All control units of a small driverless truck share one plate, wired on the bench and then pushed up into a cabinet through its open foot.

Datum: the cabinet's centre line, the floor, and the inner face of its front wall.
- Cabinet inside: 397 wide, 176 deep, usable from 205 to 680 high.
- The hydraulic pump unit stands in it, up to 553 high: from 32 to 147 left of the centre line, and from 35 behind the front wall. Its pressure elbow and hose reach across to the centre line, about 80 behind that wall. The cabinet is lowered over the unit with the plate already in it.
- Four M5 standoffs, 8.5 proud of the front wall: 154 to each side, at 292 and 540 high.
- Boxes, each on two M4 screws: 160 x 60, 70 x 60, two of 35 x 90, 42 x 60, 44 x 90, 70 x 28 and 60 x 28. Also a 220 long rail with devices 80 high. Together 3.3 kg.
- A 110 x 90 circuit board with M3 holes at 100 x 80 must face a hatch in the left side, about 40 behind it. The hatch's centre is 87 back and 470 high.
- Units are replaced from the rear, with the plate in place.
- 60 a year.

The units are light, so 2 mm sheet is enough. I choose galvanised DX51D, laser-cut: it needs no paint. The plate is 328 wide and runs from 225 to 630 high, which leaves about 34 at each side for leads and for getting it in.

Nobody can hold a nut behind it once it is mounted. For each box and the rail the plate therefore has 5.4 mm holes for pressed-in M4 nuts, eighteen in all. Four 5.5 holes match the standoffs.

Two boxes don't come straight out to the rear. The pump controller, 44 x 90 and 55 deep, has only 15 between it and the pressure elbow. The safety controller above it is unclipped from the rail first; then the pump controller is lifted over the elbow. Its lower screw is hidden by the hose's end and takes an angled key. The 60 x 28 box below it is turned out past the hose.

The board has to face sideways, so part of the left edge is folded back as a tab, 152 from the centre line. On 6 mm standoffs the board then lies 40 inside the hatch. The tab is 102 high, 6 more than the board above and below, and reaches 136 back from the plate, to 4 beyond the board's edge. Reliefs above and below let it bend without tearing the plate. One sheet thus carries everything, and the board itself can go on last, through the hatch.

The model, in build123d:

```python
"""Control plate. x points forward from the plate's rear face, which lies 10.5 behind the inner face of the cabinet's front wall; y points left from the centre line, z up from the floor.

CAB_X, PANEL_X, TAB_END_X and the x of HATCH_AT and BOARD_SCREWS count from the truck's drive axle instead; there the front wall lies from -407.5 to -406.
PANEL_STANDOFF includes that wall's 1.5."""

from build123d import *

SIDES = (-1, 1)  # right, left
UP = (0, 0, 1)
FORE = (1, 0, 0)
LEFT = (0, 1, 0)
ON_BASE = (Align.CENTER, Align.CENTER, Align.MIN)
THIN = 2
SHEET = 3
CLEAR = {3: 3.4, 4: 4.5, 5: 5.5, 6: 6.6, 8: 9, 10: 11, 12: 13.5}
CLINCH = {3: (4.2, 6.3, 1.5), 4: (5.4, 7.9, 2)}  # hole, body, height
STANDOFF = {3: 4.2, 5: 7.1}
CAB_X = (-585, -406)
HATCH_AT = (-495, 470)
PANEL_Y, PANEL_Z, PANEL_STANDOFF = 164, (225, 630), 10
PANEL_X = CAB_X[1] - PANEL_STANDOFF - THIN
PANEL_SCREWS = [(s * 154, z) for z in (292, 540) for s in SIDES]
MODULES = {  # y, z, width, height, depth, ears above and below
    "controller": (-65, 592, 160, 60, 45, False), "radio": (100, 592, 70, 60, 22, False),
    "right drive": (-135, 355, 35, 90, 85, True), "left drive": (-92, 355, 35, 90, 85, True),
    "main contactor": (-45, 355, 42, 60, 55, True), "pump controller": (5, 355, 44, 90, 55, True),
    "main fuse": (-110, 248, 70, 28, 45, False), "minus bar": (-10, 248, 60, 28, 45, False)}
EAR = 7
DIN_AT = (-50, 480)
DIN_L = 220
BOARD = (110, 90, 1.6)
BOARD_HOLES = (100, 80)
TAB_Y, TAB_END_X, TAB_H = 152, HATCH_AT[0] - BOARD[0] / 2 - 4, BOARD[1] + 12  # the plate's folded tab carries the board, 40 inside the hatch


def at(origin, z_dir=UP, x_dir=None):
    """The place at origin whose z axis is z_dir."""
    return Location(Plane(origin, x_dir or (LEFT if abs(z_dir[0]) > 0.99 else FORE), z_dir))


def across(half):
    """An outline that is symmetric about the sketch's upright axis."""
    return [*half, *[(-u, v, *r) for u, v, *r in reversed(half)]]


def outline(corners):
    """A polygon; a corner's third value is its radius."""
    points = [c[:2] for c in corners]
    turning = sum(a[0] * b[1] - a[1] * b[0] for a, b in zip(points, points[1:] + points[:1]))
    with BuildSketch() as sketch:
        Polygon(*(points if turning > 0 else points[::-1]), align=None)
        for u, v, *radius in corners:
            if radius and radius[0]:
                fillet(sketch.vertices().sort_by_distance((u, v, 0))[0], radius[0])
    return sketch.sketch


def shifted(points, by, closed=False):
    """The line that runs beside points, by so much to their left."""
    p, out = [Vector(*c[:2]) for c in points], []
    for i, here in enumerate(p):
        ways = [(b - a).normalized() for a, b, there in ((p[i - 1], here, closed or i > 0), (here, p[(i + 1) % len(p)], closed or i < len(p) - 1)) if there]
        a, b = (Vector(-w.Y, w.X) for w in (ways[0], ways[-1]))
        corner = here + (a + b) * (by / (1 + a.dot(b)))
        out.append((corner.X, corner.Y))
    return out


def folded(path, t):
    """The section of a folded sheet. path is one face, t the thickness to its left, a corner's third value the inside radius."""
    near, far = [], []
    for i, (c, other) in enumerate(zip(path, shifted(path, t))):
        radii = (0, 0)
        if len(c) > 2:
            a, b = path[i - 1], path[i + 1]
            turn = (c[0] - a[0]) * (b[1] - c[1]) - (c[1] - a[1]) * (b[0] - c[0])
            radii = (c[2] + abs(t), c[2]) if turn * t > 0 else (c[2], c[2] + abs(t))
        near.append((*c[:2], radii[0]))
        far.append((*other, radii[1]))
    return outline(near + far[::-1])


def raise_from(plane, sketch, start, end, mode=Mode.ADD):
    """Extrudes a sketch that lies on plane from start to end along the plane's normal."""
    extrude(plane.offset(start) * sketch, end - start, dir=plane.z_dir, mode=mode)


def block(x, y, z, mode=Mode.ADD):
    """A box between two x, two y and two z."""
    with Locations((sum(x) / 2, sum(y) / 2, sum(z) / 2)):
        Box(*(abs(b - a) for a, b in (x, y, z)), mode=mode)


def drill(starts, along, d, depth, sink=0):
    """Holes from the points starts; sink is the diameter of a 90 degree countersink."""
    with Locations(*[at(p, along) for p in starts]):
        Cylinder(d / 2, depth, align=ON_BASE, mode=Mode.SUBTRACT)
        if sink:
            Cone(sink / 2, d / 2, (sink - d) / 2, align=ON_BASE, mode=Mode.SUBTRACT)


def punch(points, d):
    """Round holes in the sketch that is open."""
    with Locations(*points):
        Circle(d / 2, mode=Mode.SUBTRACT)


MODULE_SCREWS = [(y, z + s * (h / 2 + EAR)) if upright else (y + s * (w / 2 + EAR), z) for y, z, w, h, _, upright in MODULES.values() for s in SIDES]
DIN_SCREWS = [(DIN_AT[0] + s * (DIN_L / 2 - 10), DIN_AT[1]) for s in SIDES]
BOARD_SCREWS = [(HATCH_AT[0] + i * BOARD_HOLES[0] / 2, HATCH_AT[1] + j * BOARD_HOLES[1] / 2) for i in SIDES for j in SIDES]

with BuildPart() as plate:
    with BuildSketch(Plane.YZ):
        add(outline(across([(PANEL_Y, z, 6) for z in PANEL_Z])))
        punch(PANEL_SCREWS, CLEAR[5])
        punch(MODULE_SCREWS + DIN_SCREWS, CLINCH[4][0])
    extrude(amount=THIN)
    block((0, THIN), (TAB_Y - 3 * THIN, PANEL_Y), [HATCH_AT[1] + s * (TAB_H / 2 + SHEET) for s in SIDES], Mode.SUBTRACT)  # bend reliefs
    raise_from(Plane.XY, folded([(0, TAB_Y - 3 * THIN), (0, TAB_Y, THIN), (TAB_END_X - PANEL_X, TAB_Y)], -THIN), HATCH_AT[1] - TAB_H / 2, HATCH_AT[1] + TAB_H / 2)
    drill([(x - PANEL_X, TAB_Y, z) for x, z in BOARD_SCREWS], LEFT, STANDOFF[3], THIN)

result = plate.part
```
